We need the front wall of a driverless carrier's welded frame, 200 a year. It joins the two side walls behind a safety scanner and helps carry the lift deck.

Datum: the scanner's axis in plan, heights from the floor.

- The scanner is 104 mm square, so its back is 52 mm behind the axis. It sees 270 degrees; the blind 90 degrees point straight back, and nothing may leave that sector at scan height, about 170 mm.
- The side walls' inner faces stand 232 mm to each side, and their front edges, at scan height, 240 mm behind the axis.
- The floor plate's top is at 33 mm, the deck's underside at 190. The deck seats are faced after welding and need 2 mm of room below them.
- The deck presses down with about 5 kN through four lugs welded to the back of this wall, two on each side. Each is 30 mm wide, and its middle stands 15 mm behind the wall.
- On each side a few thin cables with 18 mm plugs pass through, 95 mm up and about 75 mm off centre.

Indoor use, painted with the frame.

The scanner's blind sector gives the plan: a short flat front with a wing at 45 degrees on each side. The front stands 58 mm behind the axis, 6 mm clear of the scanner's back. The wings then run 5.7 mm inside the edge of the sector and meet the side walls' inner faces at their front edges.

One strip of 5 mm S355, laser-cut and folded twice, replaces three plates and two long welds. The inside bend radius is 8 mm. Plain compression hardly matters: 5 kN on two wings, each 257 x 5 mm, is 2 MPa. Bending counts for more: the lugs' middles stand 17.5 mm behind the middle of the plate, which makes 22 N m at each of the four. If only the 30 mm of plate at each lug took that, it would see 175 MPa, half the yield strength of S355; the plate beside the lugs and the deck screwed onto them relieve it. The plate has to be stiff enough to weld lugs to.

It is 155 mm high, from the floor plate to 188 mm, which leaves the 2 mm for facing the seats. A 30 mm hole in each wing takes a standard grommet with a 27 mm bore, so an 18 mm plug passes through.

CAD program (build123d, mm):

```python
"""Prow. The scanner's axis stands at x = 0, y = -540; y runs to the rear, and z = 0 is the floor."""

import math
from build123d import *

TUB_FOOT = 200
FLOOR_Z = 28
FLOOR_T = 5
FLOOR_TOP = FLOOR_Z + FLOOR_T
PLATE = 8  # thickness of the side walls
WALL_X = 240
PROW_Y = -482
PROW_HALF = 50
PROW_T = 5
PROW_R = 8
PROW_END = PROW_Y + WALL_X - PLATE - PROW_HALF  # where the wings meet the inner faces of the side walls
PROW_HOLE_Z, PROW_HOLE_RUN = 95, 36
DECK_T = 10
DECK_Z = TUB_FOOT - DECK_T
LUG_STOCK = 2
WALL_TOP = DECK_Z - LUG_STOCK
CABLE_HOLE = 30


def tan(angle):
    return math.tan(math.radians(angle))


def polar(r, angle):
    return r * math.cos(math.radians(angle)), r * math.sin(math.radians(angle))


def shape(points, r=0):
    """A sketch of the polygon, its corners rounded by r."""
    with BuildSketch() as sketch:
        with BuildLine():
            Polyline(*points, close=True)
        make_face()
        if r:
            fillet(sketch.vertices(), r)
    face = sketch.sketch.face()
    return Sketch([face if face.normal_at().Z > 0 else -face])


def discs(points, d):
    return Sketch([Pos(*point) * Face(Wire.make_circle(d / 2)) for point in points])


def level(z):
    return Plane.XY.offset(z)


def on_wing(run, inward=0, side=1):
    """A point so far along a wing of the prow, and so far behind its outer face."""
    at = Vector(PROW_HALF, PROW_Y) + Vector(polar(run, 45)) + Vector(polar(inward, 135))
    return side * at.X, at.Y


tip = Vector(WALL_X - PLATE, PROW_END)
inward, knee = Vector(-1, 1).normalized(), Vector(PROW_HALF, PROW_Y)
with BuildPart() as prow:
    with BuildSketch(level(FLOOR_TOP)) as plan:
        inner_knee = knee + Vector(-tan(22.5), 1) * PROW_T
        add(shape([(0, PROW_Y), knee, tip, tip + inward * PROW_T, inner_knee, (0, PROW_Y + PROW_T)]))
        fillet(plan.vertices().sort_by_distance(knee)[0], PROW_R + PROW_T)
        fillet([v for v in plan.vertices() if (Vector(v) - inner_knee).length < 0.01], PROW_R)
    extrude(amount=WALL_TOP - FLOOR_TOP)
    wing = Plane((*on_wing(PROW_HOLE_RUN), PROW_HOLE_Z), z_dir=inward)
    extrude(wing * discs([(0, 0)], CABLE_HOLE), PROW_T, mode=Mode.SUBTRACT)
    mirror(about=Plane.YZ)

result = prow.part
```
